We need the base that carries a 9.7 kg transformer on a cabinet's plate, which may be vertical. Take the datum at the centre of the base, on the plate.

- **Plate:** four M6 screws at x ±61, y ±56.5 mm. The two front ones (y negative) are already in the plate when the unit is offered up.
- **Core:** a block of bare steel sheets, 150 mm wide in x and 66 mm deep in y, centred. Its two lower side corners are rounded to 6 mm. It is joined to the base before the coil goes on, and only those two corners can be reached. Nothing at the joint may touch the plate.

The unit's centre of mass is 67 mm above the plate. Core and base are later dipped in resin and painted together. Keep within 170 × 150 mm. We build 10,000 a year.

Only the core's lower corners can be reached, so I weld there. The base is 2.28 mm DC01, blanked and formed in a press, and left unplated because zinc would spoil the weld.

Its deck is raised 2.5 mm on 15° ramps, so the beads stay clear of the plate. Over the middle 93 mm of depth the width drops from 150 to 140 mm. The edges then end just under the core's rounding, where a bead can lie.

The front slots are 7 mm wide and open, so the unit slides onto the waiting screws. The rear ones are closed, 11 × 7 mm. Four 12 × 17 mm openings cross the ramps.

On a vertical plate the upper screws share 95 × 67/113 = 56 N. One screw's 28 N, acting 23.5 mm from the core, mainly bends the 38 mm strip outside an opening: 660/33 = 20 MPa, which is low.

The part in CadQuery (millimetres):

```python
"""Foot."""

from math import radians, tan
import cadquery as cq

CORE_W = 150
FOOT_D, FOOT_T, FOOT_CORNER = 133, 2.28, 2  # 13 gauge sheet
DECK_D, DECK_RISE, RAMP_ANGLE, FOOT_BEND = 69, 2.5, 15, 2
RAMP_RUN = DECK_RISE / tan(radians(RAMP_ANGLE))
WAIST_W, WAIST_D = 140, 93
FIXING_X, FIXING_Y, FIXING_W = 122, 113, 7
REAR_SLOT_L = 11
OPENING_W, OPENING_D, OPENING_X, OPENING_Y = 12, 17, 52, 76
CORE_Z = DECK_RISE + FOOT_T


def bent_sheet(depth):
    """The bent sheet before its outline is cut; the bend radius is inside."""
    miter = FOOT_T / 2 * tan(radians(RAMP_ANGLE / 2))
    ramp_end = DECK_D / 2 + RAMP_RUN
    half = [
        (DECK_D / 2 + miter, CORE_Z),
        (ramp_end + miter, FOOT_T),
        (depth / 2, FOOT_T),
        (depth / 2, 0),
        (ramp_end - miter, 0),
        (DECK_D / 2 - miter, DECK_RISE),
    ]
    return (
        cq.Workplane("YZ")
        .polyline(half + [(-y, z) for y, z in reversed(half)])
        .close()
        .extrude(CORE_W / 2, both=True)
        # outsides of the bends
        .edges("|X")
        .filter(lambda e: abs(e.Center().y) < depth / 2 - 1)
        .filter(lambda e: e.Center().z < 0.01 or e.Center().z > CORE_Z - 0.01)
        .fillet(FOOT_BEND + FOOT_T)
        # insides of the bends
        .edges("|X")
        .filter(lambda e: abs(e.Center().y) < depth / 2 - 1)
        .filter(lambda e: FOOT_T - 0.01 < e.Center().z < DECK_RISE + 0.01)
        .fillet(FOOT_BEND)
    )


openings = (
    cq.Workplane("XY")
    .rarray(OPENING_X, OPENING_Y, 2, 2)
    .rect(OPENING_W, OPENING_D)
    .extrude(CORE_Z)
    .edges("|Z")
    .fillet(FOOT_T / 2)
)

blank = (
    cq.Workplane("XY")
    .rect(CORE_W, FOOT_D)
    .extrude(CORE_Z)
    .pushPoints([(-CORE_W / 2, 0), (CORE_W / 2, 0)])
    .rect(CORE_W - WAIST_W, WAIST_D)
    .cutThruAll()
    .edges("|Z")
    .fillet(FOOT_CORNER)
    # front slots, open at the edge
    .pushPoints([(-FIXING_X / 2, -FOOT_D / 2), (FIXING_X / 2, -FOOT_D / 2)])
    .slot2D(FOOT_D - FIXING_Y + FIXING_W, FIXING_W, 90)
    .cutThruAll()
    .edges("|Z and <Y")
    .filter(lambda e: abs(e.Center().x) < WAIST_W / 2)
    .fillet(FOOT_CORNER)
    # rear slots
    .pushPoints([(-FIXING_X / 2, FIXING_Y / 2), (FIXING_X / 2, FIXING_Y / 2)])
    .slot2D(REAR_SLOT_L, FIXING_W, 90)
    .cutThruAll()
    .cut(openings)
)

# painted with the core instead of zinc plated, since zinc spoils its welds
foot = bent_sheet(FOOT_D).intersect(blank)

result = foot
```
